Fixed half of a hand lift, 2.7 kg at most in all; 60 yearly. Origin: centre of the platform-side face; x lengthwise, y toward the handle, z inward. Millimetres.

- Base: channel 69.85 wide; 8-32 screw entering 8 at (-3.9, -6.7). Posts reach z 28.3, inside the block.
- Ball bushings 19 x 28 at (±105, ±14), standing out 6.3.
- Shaft along y at z 10.1, in three flanged 7.98 bushes. Cam: 6 thick, y 11.6, sweeping 18.1 toward +x, where its lobe swings, and 15.5 toward -x.
- Brake drum: 18 x 14, y -4, between bush flanges 0.8 thick. Its arm, 6 thick at y -8, sweeps 17.1 and stops flat at z 16.1.
- Along x at z 10.1: 5 mm pads and rod from the -x end, with a 1/4-28 lock screw, whose 9.5 collar enters the end by 5.3 at most; spring to x 42.
- Keeper heads 15.5 wide at (-56.5, -22) and (61, 0), to z 25.7; 3.5 cross pins at x -62.5 and 55, z 14.85.
- 6-32 threads: -y side (±76.2, z 4.1); -x end (y ±10, z 4.5).
- Load 68 N; clean room.

Mass settles the material: solid, this block weighs 1.5 kg in 6061-T6 and 4.4 kg in steel. I mill it from bar, 279.4 x 69.8 x 28.6 mm, which drops into the channel and covers the posts.

Each bushing seat is 19 mm, 21.7 mm deep, and ends on a shoulder. All four are bored in one set-up, so the posts run parallel. The three bush seats are reamed in line from the handle side.

The pads, rod and spring share one 5.2 mm bore, 182 mm deep. It is gun drilled while the bar is solid, because a drill would wander on breaking into the drum's well. It passes the bushing seats with 1.9 mm of wall.

The cam slot goes right through and is set 1.4 mm to the side where the lobe swings. The drum's well is 19.8 mm deep; a shallower slot beside it gives the arm a flat floor at each end of its swing. Pockets have round corners for the cutter. The lock screw's hole is tapped for a wire insert, since a steel screw turned by hand would wear a thread in bare aluminium.

The part in build123d (millimetres):

```python
"""Block."""

from build123d import *

NO_6 = (3.5, 0.794, 2.7)  # 6-32 UNC
NO_8 = (4.17, 0.794, 3.4)  # 8-32 UNC
INSERT = (7.53, 0.907, 6.6)  # 1/4-28 STI, ASME B18.29.1
CLEAR_D, TAPPED, RUN_OUT = 3.8, 11, 2.5  # 6-32 clearance; blind thread; drilled beyond it
BLOCK_L, BLOCK_W, BLOCK_T = 279.4, 69.8, 28.6
EDGE, CORNER_R = 0.3, 0.5
BUSHING_X, BUSHING_Y, MOUTH_D, THROAT_D = 105, 14, 23.5, 16
BUSHING_SEAT, BUSHING_DEPTH = 19, 21.7  # pressed home against the shoulder under the mouth
SLOT_X, SLOT_Y, SLOT_L, SLOT_W = 1.4, 11.6, 38, 7  # offset to the side where the lobe swings
BASE_SCREW = (-3.9, -6.7)  # 8-32 UNC; takes 8 of the screw that holds the block in the rolling base's channel
SHAFT_Z = 10.1
BUSH_SEAT, BUSH_REAMED, BUSH_DRILL, BUSH_DRILLED = 7.94, 53, 7.7, 54  # three seats in line, 5/16 H7
FLANGE_T = 0.8
DRUM_D, DOG_L, DOG_Y, END_PLAY = 18, 14, -4, 0.2
ARM_W = 12
ARM_T = 6
WELL_L, WELL_DEPTH, WELL_R = 24, 19.8, 4.5  # room for the drum
LEDGE_L, LEDGE_W = 42, 7  # the arm lands flat on the floor of this slot
GAP = 6.8
REST_X, REST_Z = 76.2, 4.1
KEEPER_L = 30
TRAVEL = 6.6
POCKET_L, POCKET_W, POCKET_R, POCKET_DEPTH, POCKET_OFFSET = 23, 18, 5.5, 26.2, 3.5
CROSS_SCREW, CROSS_BOLT = (-62.5, -22), (55, 0)  # where each passes through its keeper's pocket
CROSS_TAPPED = 33
TAB_FOOT_H = 9
TAB_PITCH = 20
RECESS_D = 10
RECESS_DEPTH = 5.5
LOCK_TAPPED = 18
ROD_HOLE = 5.2
PAD_L = 12
SPRING_L = 21
SIDE, END = BLOCK_W / 2, BLOCK_L / 2
WELL_W = DOG_L + END_PLAY + 2 * FLANGE_T
ARM_Y = DOG_Y - (DOG_L - ARM_T) / 2
LEDGE_DEPTH = SHAFT_Z + ARM_W / 2
CROSS_Z = KEEPER_L - GAP - TRAVEL - NO_6[0] / 2
PAD_X = DRUM_D / 2 + PAD_L
ROD_DRILLED = END + PAD_X + SPRING_L
POSTS = [(i * BUSHING_X, j * BUSHING_Y) for i in (-1, 1) for j in (-1, 1)]
POCKETS = [(x + POCKET_OFFSET, y) for x, y in (CROSS_SCREW, CROSS_BOLT)]
TAB_SCREWS = [(i * TAB_PITCH / 2, TAB_FOOT_H / 2) for i in (-1, 1)]
REST_PINS = [(i * REST_X, REST_Z) for i in (-1, 1)]
UP = (Align.CENTER, Align.CENTER, Align.MIN)


def blind_thread(thread, depth):
    Hole(thread[0] / 2, depth)
    Hole(thread[2] / 2, depth + RUN_OUT)


with BuildPart() as block:
    Box(BLOCK_L, BLOCK_W, BLOCK_T, align=UP)
    fillet(block.edges().filter_by(Axis.Z), CORNER_R)
    with Locations(*POSTS):
        Hole(BUSHING_SEAT / 2, BUSHING_DEPTH)
    levels = block.edges().group_by(Axis.Z)
    chamfer([*levels[0], *levels[-1]], EDGE)
    with Locations(Plane.XY.offset(BLOCK_T)):
        with Locations(*POSTS):
            CounterSinkHole(THROAT_D / 2, MOUTH_D / 2, counter_sink_angle=90)
        with Locations(BASE_SCREW):
            Hole(NO_8[0] / 2, BLOCK_T - SHAFT_Z)
    with BuildSketch(), Locations((SLOT_X, SLOT_Y)):
        SlotOverall(SLOT_L, SLOT_W)
    extrude(amount=BLOCK_T, mode=Mode.SUBTRACT)
    # Room for the brake drum, its arm and the keepers
    with BuildSketch(), Locations((0, DOG_Y)):
        RectangleRounded(WELL_L, WELL_W, WELL_R)
    extrude(amount=WELL_DEPTH, mode=Mode.SUBTRACT)
    with BuildSketch(), Locations((0, ARM_Y)):
        SlotOverall(LEDGE_L, LEDGE_W)
    extrude(amount=LEDGE_DEPTH, mode=Mode.SUBTRACT)
    with BuildSketch(), Locations(*POCKETS):
        RectangleRounded(POCKET_L, POCKET_W, POCKET_R)
    extrude(amount=POCKET_DEPTH, mode=Mode.SUBTRACT)
    with Locations(Plane.XZ.offset(-SIDE)), Locations((0, SHAFT_Z)):
        Hole(BUSH_SEAT / 2, BUSH_REAMED)
        Hole(BUSH_DRILL / 2, BUSH_DRILLED)
    with Locations(Plane.XZ.offset(SIDE)):
        with Locations((CROSS_SCREW[0], CROSS_Z)):  # clear in the near wall, tapped in the far one
            Hole(CLEAR_D / 2, SIDE + CROSS_SCREW[1])
            blind_thread(NO_6, CROSS_TAPPED)
        with Locations((CROSS_BOLT[0], CROSS_Z)):
            Hole(CLEAR_D / 2)
        with Locations(*REST_PINS):
            blind_thread(NO_6, TAPPED)
    with Locations(Plane.YZ.offset(-END)):
        with Locations((0, SHAFT_Z)):
            Hole(RECESS_D / 2, RECESS_DEPTH)
            blind_thread(INSERT, LOCK_TAPPED)
            Hole(ROD_HOLE / 2, ROD_DRILLED)
        with Locations(*TAB_SCREWS):
            blind_thread(NO_6, TAPPED)

result = block.part
```
